- Job: holds a flange bearing that steadies a long drive shaft behind a gantry's bridge girder.
- Datum: the shaft's axis, parallel to the girder and 110 behind its rear face. The shaft is 40 in diameter.
- The girder runs from 72 below the datum to 208 above it. Its corners are rounded by 12, so its rear face is flat from 60 below to 196 above.
- Bearing: a 130 x 130 flange, 16 thick, with four M14 bolts 51 to each side and 51 above and below.
- The shaft is 1,318 long. Its neighbour is already in place at the outer end, so it can't be threaded in endwise; it comes in from the rear. The bearing is slid on afterwards.
- Load: 0.8 kN across the shaft, from the drive's weight and torque.
- Eight needed a year.

The way the shaft goes in decides the shape. A plate with a round hole would have to be threaded over the shaft, and the neighbour at the outer end prevents that. So the plate is slotted from its rear edge, and the shaft moves straight in. The slot is 64 wide, 12 mm clear on each side.

It leaves two prongs, each 38 high, and the bearing's two rear threads sit in them with 12 mm of metal on either side. Once bolted on, the bearing's flange bridges the slot.

The plate is 15 mm S355, which gives M14 a thread about as long as its diameter. It is 180 x 140: 110 forward to the girder, to which it is welded, and 70 behind the shaft. Its lowest 10 mm lie over the girder's rounded corner, so 130 of its 140 mm stand against the flat face. The load bends it by only 0.8 kN x 110 = 88 N m at the girder, about 2 MPa over those 130 mm. It is laser-cut and tapped.

CAD program (build123d, mm):

```python
"""Bearing bracket, drawn lying flat. Its origin is the shaft's axis, which runs along z; x points to the rear and y up. The shaft comes in through the slot."""

from build123d import *

SIDES = (-1, 1)


def corners(x, *ys):
    """Points mirrored about both axes."""
    return sorted({(i * x, j * y) for i in SIDES for j in SIDES for y in ys})


UCF_BOLTS = corners(51, 51)
BRIDGE_Y = -980
GIRDER = (100, 280, 6)
GIRDER_OFFSET = 300
GIRDER_BACK = BRIDGE_Y + GIRDER_OFFSET + GIRDER[0] / 2
SHAFT_Y = -520
BEARING_PAD = (140, 140, 15)
BRACKET_SLOT = 64
ON_BASE = (Align.CENTER, Align.CENTER, Align.MIN)


def holes(d, spots, depth, z=0):
    with Locations(*[(x, y, z) for x, y in spots]):
        Cylinder(d / 2, depth, align=ON_BASE, mode=Mode.SUBTRACT)


reach, half = SHAFT_Y - GIRDER_BACK, BEARING_PAD[0] / 2
with BuildPart() as piece:
    with BuildSketch():
        with Locations(((half - reach) / 2, 0)):
            RectangleRounded(half + reach, BEARING_PAD[1], 3)
        with Locations((half / 2, 0)):
            SlotCenterToCenter(half, BRACKET_SLOT, mode=Mode.SUBTRACT)
    extrude(amount=BEARING_PAD[2])
    holes(14, UCF_BOLTS, BEARING_PAD[2])

result = piece.part
```
